Inside a robot's forearm, a hollow shaft carries the drive for the forearm's roll from a gear at the elbow to a reducer near the wrist. You are designing its middle length.

A splined end piece is fixed on each end. Each has a socket of 45.1 mm bore, 15 mm deep, and the socket floors are 549 mm apart. A second drive shaft runs through the middle; when it is fitted, a collar of 36 mm on it has to pass right through. The forearm's bore is 96 mm.

Peak torque is 660 N m at the joint, divided by the reducer's 36.6 and by its efficiency of about 80 %: 22.5 N m. Top speed is 1,525 rpm. It runs dry and indoors. 20 a year.

Torque hardly matters here; the shaft inside does. A drawn tube of 45 mm with a 3 mm wall has a 39 mm bore, which passes the 36 mm collar with 1.5 mm to spare on each side.

At 22.5 N m the shear stress is 22,500 × 22.5 / 175,500 = 2.9 MPa. The tube twists by 0.05°, and the reducer divides that by 36.6 before it reaches the joint. Mild steel S235 is therefore strong enough, and it welds to the end pieces without preheating.

The tube is sawn square to 549 mm, so that its ends stand on the socket floors and set the length of the whole shaft. Drawn tube of this size may be up to 0.2 mm oversize, and would then not enter the 45.1 mm sockets; such an end is turned down to 45 mm over its last 15 mm. The tube has no other features. It is blackened after welding, which is enough in a dry forearm.

The part in CadQuery (millimetres):

```python
"""J4 tube."""

import cadquery as cq

FOREARM = 1016
END_PLAY = 1
J4_INPUT_TAIL = 38
B6812_WIDTH = 10
J4_WHEEL_BEARINGS = (96, 128)
J4_SEAT_X = FOREARM - 280
J4_WHEEL_END = J4_WHEEL_BEARINGS[1] + B6812_WIDTH
STUB_COLLAR = 5
TUBE_GAP = STUB_COLLAR + END_PLAY / 2
J4_TUBE = (45, 3, J4_WHEEL_END + TUBE_GAP, J4_SEAT_X - J4_INPUT_TAIL - TUBE_GAP)


def sleeve(inner, outer, length):
    """A plain ring or tube from z = 0, by its diameters."""
    return cq.Workplane("XY").circle(outer / 2).circle(inner / 2).extrude(length)


d, wall, start, end = J4_TUBE

result = sleeve(d - 2 * wall, d, end - start)
```
